- The hinge pin of a drone's folding arm.
- Datum: outer face of the hinge's fork, on the pin's axis.
- Fork: aluminium, 32 mm wide overall, two cheeks of 7.8 mm with a 16.4 mm slot. The arm's tongue, 16 mm thick, fits in the slot. All bores are 12 mm.
- At full thrust the tongue pulls across the pin with 24 kN.
- The arm swings 40° by hand, a few times a day.
- For road transport the pin is drawn out by hand and put back, so it must not need a press, and it must not work its way out in flight.
- Rain, grit.
- 240 a year.

Double shear is mild: 24 kN over two sections of 112 mm² is 107 MPa. Bending decides the steel. Each cheek takes 12 kN about 8 mm from the centre of its half of the load, so 97 N m on a 166 mm³ section makes about 585 MPa. Plain steel would bend, so the pin is 42CrMo4, turned, hardened and ground. Nickel plating keeps off rust.

The diameter is 11.92 mm, which leaves 0.08 mm of play in the bores: close enough for the joint, and loose enough to draw by hand.

One end has a head 16 mm across and 2 mm thick. Past the 32 mm fork comes a 9 mm groove for a standard snap-on clip, then a 2 mm end with a chamfer that finds the bores.

The part in build123d (millimetres):

```python
"""Fold pin."""

from build123d import *

RIB_W = 32
HINGE_D = 12
PIN_PLAY = 0.08
PIN_HEAD = 2
PIN_END = 2
CLIPS = {8: (6, 12, 0.7), 12: (9, 18.5, 1.1)}  # DIN 6799 for each pin: groove, outside, thickness


def outline(corners):
    """A closed outline through corners (x, y), rounded where a radius follows."""
    with BuildSketch(mode=Mode.PRIVATE) as sketch:
        with BuildLine():
            Polyline(*[c[:2] for c in corners], close=True)
        make_face()
        for x, y, *radius in corners:
            if radius:
                fillet(sketch.vertices().sort_by_distance((x, y, 0))[0], radius[0])
    face = sketch.face()
    return Sketch([face if face.normal_at().Z > 0 else -face])


def pin_profile(d, grip):
    """A headed pin from z = 0 under its head, with a DIN 6799 groove beyond the grip."""
    r, (groove, _, clip) = (d - PIN_PLAY) / 2, CLIPS[d]
    start = grip + 0.1
    end = start + clip + 0.05
    return [(0, -PIN_HEAD), (d / 2 + 2, -PIN_HEAD), (d / 2 + 2, 0), (r, 0), (r, start), (groove / 2, start), (groove / 2, end), (r, end),
            (r, end + PIN_END - 0.5), (r - 0.5, end + PIN_END), (0, end + PIN_END)]


profile = pin_profile(HINGE_D, RIB_W)

with BuildPart() as piece:
    with BuildSketch(Plane.XZ):
        add(outline(profile))
    revolve(axis=Axis.Z)

result = piece.part
```
